Dusty air passes from a floating brush housing into a fixed dust bin, and this part keeps the joint tight. In mm, X forward and Z up from the floor under the robot's centre: the housing's duct ends at x -51 with a bore 68 wide, z 18.3 to 35. It swings about a cross axis at x 24, z 18, so its end rises by 7.5 from rest. The fixed frame is a socket 84 wide, z 12.6 to 46.5, with its mouth at x -56.8 and its floor at x -59.9; nothing may pass x -61. Inside there is up to 5 kPa of suction as the robot cleans, and up to 12 kPa if the brush's mouth is blocked while the dock's blower empties the bin, for that air comes through this joint too. The housing presses on the floor only by its own weight, so the joint must hardly resist. It moves at every rug edge, with grit in the air. 100,000 are needed a year.

Only about 6 mm lies between duct and socket, yet one end must rise by 7.5. A straight sleeve would be far too short, so the wall folds back on itself: three nested legs joined by two folds, which roll as the duct moves.

Soft EPDM, about 30 Shore A, with a 1 mm wall bends easily. Whether it holds its shape against 5 kPa, and against the dock's 12 kPa, is to be tested.

The inner leg reaches 3.8 into the duct's bore and the outer one 3.1 into the socket, both for cement. The middle leg lies halfway between them.

The gaps between the legs follow the motion. On top they are 4.75 each, 9.5 in all. The duct's end rises by 7.5 and the back fold, further from the axis, by 7.5 x 83.4 / 75 = 8.3, which does not close them. At the sides 3 is enough, and below, where the gaps open as the duct rises, 1.85.

The whole piece is 12.7 long. It is pressed in a mould that parts at the front fold.

The part in build123d (millimetres):

```python
"""Bellows. Two rolling folds of 30 Shore A; the inner leg is cemented into the roller's duct and the outer into the ring."""

from build123d import *

WALL = 2
DRAFT = 0.6
FLOAT_Z = 18
DUCT_END = -51
DUCT_HALF = 36
DUCT_TOP = 37
BELLOWS_HALF, BELLOWS_Z, BELLOWS_TOP, BELLOWS_SKIN, FOLDS = 42, 12.6, 46.5, 1, (-59.4, -54.4)
RING_BACK = -61.3
RING_WALL = 1.5


def filled(edges):
    face = Face(Wire(edges))
    return face if face.normal_at().Z > 0 else -face


def outline(*points, r=0):
    face = filled(Wire.make_polygon([(x, y, 0) for x, y in points]).edges())
    return face.fillet_2d(r, face.vertices()) if r else face


def rect(x0, x1, y0, y1, r=0):
    return outline((x0, y0), (x1, y0), (x1, y1), (x0, y1), r=r)


ACROSS = Plane.YZ


def prism(sketch, start, end, draft=DRAFT, on=Plane.XY):
    """The sketch extruded from one level to the other, narrowing by the draft on its way."""
    solids, way = [], on.z_dir * (1 if end > start else -1)
    for face in sketch.faces():
        solid = Solid.extrude(on.offset(start).location * face, way * abs(end - start))
        if draft:
            walls = [f for f in solid.faces() if abs(f.normal_at().dot(way)) < 0.5]
            solid = solid.draft(walls, Plane(on.offset(start).origin, z_dir=way), draft)
        solids.append(solid)
    return solids[0] if len(solids) == 1 else Compound(solids)


def common(first, *others):
    for other in others:
        first = Compound(first.intersect(other).solids())
    return first


def pad(sketch, start, end, draft=DRAFT, on=Plane.XY, within=None):
    solid = prism(sketch, start, end, draft, on)
    add(common(solid, within) if within else solid)


def bellows_plan(share, grow=0):
    """A leg of the bellows, from the duct's bore (0) out to the ring (1). The folds are widest on top, where the duct rises 7.5."""
    half, low, high = (a + share * (b - a) for a, b in [(DUCT_HALF - WALL, BELLOWS_HALF), (FLOAT_Z + 0.3, BELLOWS_Z), (DUCT_TOP - WALL, BELLOWS_TOP)])
    return rect(-half - grow, half + grow, low - grow, high + grow)


(back, front), skin = FOLDS, BELLOWS_SKIN
with BuildPart() as bellows:
    for share, start, end in [(0, DUCT_END + 3.8, back), (0.5, back, front), (1, front, RING_BACK + RING_WALL - 0.1)]:
        pad(bellows_plan(share) - bellows_plan(share, -skin), start, end, 0, ACROSS)
    pad(bellows_plan(0.5) - bellows_plan(0, -skin), back, back + skin, 0, ACROSS)
    pad(bellows_plan(1) - bellows_plan(0.5, -skin), front, front - skin, 0, ACROSS)

result = bellows.part
```
